- Carries one end of the pin by which a hydraulic cylinder works a grapple's tine.
- Distances run along the pin from the tine's middle. The tine's side plate, 12 mm thick, lies from 60 to 72 mm.
- The pin is 45 mm in diameter and doesn't turn in the boss.
- The cylinder's eye sits in the middle, on a ball 32 mm wide.
- A flat locking plate lies on the side plate's outer face and reaches to 14.5 mm from the pin's axis.
- Stay within 50 mm of that axis.
- Worst cylinder force: 90 kN, so 45 kN on each boss.
- Two to a tine, six tines: 144 a year.

A 12 mm plate alone would bear 45,000 / (45 × 12) = 83 MPa, and the pin would span the whole width of the tine. The boss brings the support in to the eye. It runs from 17 to 72 mm, which makes it 55 mm long and leaves 1 mm beside the ball.

Bearing pressure falls to about 19 MPa. The pin's bending falls from about 290 to 185 MPa, because the middle of its support moves from 66 to 44.5 mm.

It is turned from S355 hollow bar, 64 mm outside, which leaves a wall of 9.5 mm and welds readily to the side plate. The outer end is flush with the plate, as the locking plate lies across it. The weld therefore goes into a 6 mm bevel there and is dressed flat.

The bore is turned to 45 mm H7. After welding, both bosses are reamed in one stroke, so the pin slides through.

The part in build123d (millimetres):

```python
"""Rod boss. Its inner end lies on z = 0, 17 mm from the tine's middle, and z points outward along the pin."""

from build123d import *

SPINE_HALF = 72
BOSS_BEVEL = 6
HEAD_EAR_IN = 17
EYE_D = 45
LEAD_IN = 1
ROD_BOSS_D = 64
BROKEN, WELD_END = (LEAD_IN / 2, LEAD_IN), (BOSS_BEVEL, BOSS_BEVEL)  # run and rise of a turned end's outer edge


def turned(*profile):
    """A solid of revolution about z from points (radius, z)."""
    with BuildPart() as p:
        with BuildSketch(Plane.XZ):
            Polygon(*profile, align=None)
        revolve(axis=Axis.Z)
    return p.part


outside = ROD_BOSS_D
bore = EYE_D
length = SPINE_HALF - HEAD_EAR_IN
low = BROKEN
high = WELD_END

r, b = outside / 2, bore / 2

result = turned((b + LEAD_IN, 0), (r - low[0], 0), (r, low[1]), (r, length - high[1]), (r - high[0], length), (b + LEAD_IN, length), (b, length - LEAD_IN), (b, LEAD_IN))
```
